One plate pushes twelve air pistons together and, at the end of its stroke, two ejector arms. x and y are from the middle of the piston row.

- Pistons: 22 mm apart along y 0, with 5 mm necks that must float; they'll be cut to suit your thickness.
- Guides: two ball bushings, 26 mm across, at (±60, 38), each with M4 screws 18 mm either side in x. The rods are already fixed, so allow for their pitch error.
- Drive nut at (0, 38): body 10.2 mm, four M3 on a 16 mm circle, two of them in line with y.
- Blocks that carry the arms: M4 at (±129, 30.5) and (±129, 43.5), 4 mm pins at y 23 and 51. The arms reach forward and take their load at (±126, -42).
- A 3 mm switch pin, pressed in at (-95, 26).

Stay between y -20 and 68. Peak drive force is 420 N; the piston seals take about 40 N of it, but to be safe count it all on the arms. 200 a year.

At worst the nut pushes in the middle and the arms resist 129 mm out on each side. That bends the plate with 210 × 129 = 27,100 N mm. I use aluminium 8 mm thick and 70 deep. Less the nut's holes, 52.7 mm of width remains, so the stress is about 48 MPa, well within 6061-T6. The arms take their load 63 mm in front of the plate's middle line, so each also twists its end, as far as the bushing, with 210 × 63 = 13,200 N mm. Beside the bushing 60.5 mm of width remains, which gives about 10 MPa of shear and 17 MPa of bending, less than in the middle.

It is milled, because the bushing seats, pin holes and piston row must agree, and anodised. The outline is 268 × 70 mm, from y -14 to 56.

One bushing sits in a 26.02 mm seat and locates the plate. The other has 26.3 mm and is tightened on its rod, so a small pitch error doesn't jam the stroke. The piston necks get 5.5 mm holes, a quarter millimetre of float all round, so each piston follows its own seal. The nut's body has clearance too. The arm blocks' pins fit in 4.07 mm holes.

The part in CadQuery (millimetres):

```python
"""Piston plate."""

import math
import cadquery as cq

LANES = 12
LANE_PITCH = 22
LANES_X = [(k - (LANES - 1) / 2) * LANE_PITCH for k in range(LANES)]
FLAG_D = 3
BUSH_D = 26
BUSH_HOLES = 36
MASTER_SEAT, FLOATING_SEAT = 0.02, 0.3  # play: one bushing of an axis locates it, the others are tightened on their rods
PISTON_PLATE_T = 8
PISTON_PLATE_W = 268
PISTON_PLATE_Y = (-14, 56)
PLUNGER_Y = 38
PLUNGER_RODS_X = (-60, 60)
PLUNGER_NUT = (10.2, 22, 3.5, 15)
PLUNGER_NUT_PCD = 16
PLUNGER_FLAG = (-95, 26)
DROP_X = 129
DROP_Y = 37
DROP_SCREWS = 6.5
DROP_DOWELS = 14
DROP_PIN_HOLE = 4.07  # for two round pins; an arm's block can swivel 0.3 degrees in all
CLEARANCE = {3: 3.4, 4: 4.5, 5: 5.5, 6: 6.6}
PRESS = 0.02
LEAD_IN = 0.5
SIDES = (-1, 1)
FLAG_HOLE = FLAG_D - PRESS


def polar(r, degrees):
    return r * math.cos(math.radians(degrees)), r * math.sin(math.radians(degrees))


def circle_of(pcd, count, start=0, x=0, y=0):
    return [(x + dx, y + dy) for dx, dy in (polar(pcd / 2, start + 360 * k / count) for k in range(count))]


PLUNGER_RODS = [(x, PLUNGER_Y) for x in PLUNGER_RODS_X]
PLUNGER_BUSH_SCREWS = [p for rod in PLUNGER_RODS for p in circle_of(BUSH_HOLES, 2, 0, *rod)]
DROP_HOLES = [(s * DROP_X, DROP_Y + t * DROP_SCREWS) for s in SIDES for t in SIDES]
DROP_PINS = [(s * DROP_X, DROP_Y + t * DROP_DOWELS) for s in SIDES for t in SIDES]
NOZZLES = [(x, 0) for x in LANES_X]


def seats(body, points, d):
    """Fitting bores with a lead-in."""
    return body.pushPoints(points).cskHole(d, d + 2 * LEAD_IN, 90)


plate = (
    cq.Workplane("XY")
    .center(0, sum(PISTON_PLATE_Y) / 2)
    .rect(PISTON_PLATE_W, PISTON_PLATE_Y[1] - PISTON_PLATE_Y[0])
    .extrude(PISTON_PLATE_T)
    .edges("|Z")
    .fillet(3)
    .faces(">Z")
    .workplane(origin=(0, 0, 0))
    .pushPoints(NOZZLES)
    .hole(CLEARANCE[5])
)
plate = seats(plate, PLUNGER_RODS[:1], BUSH_D + MASTER_SEAT)
plate = seats(plate, PLUNGER_RODS[1:], BUSH_D + FLOATING_SEAT)
plate = (
    plate.pushPoints(PLUNGER_BUSH_SCREWS)
    .hole(4)
    .pushPoints([(0, PLUNGER_Y)])
    .hole(PLUNGER_NUT[0] + 0.3)
    .pushPoints(circle_of(PLUNGER_NUT_PCD, 4, 0, 0, PLUNGER_Y))
    .hole(CLEARANCE[3])
    .pushPoints(DROP_HOLES)
    .hole(CLEARANCE[4])
    .pushPoints(DROP_PINS)
    .hole(DROP_PIN_HOLE)
    .pushPoints([PLUNGER_FLAG])
    .hole(FLAG_HOLE)
)

result = plate
```
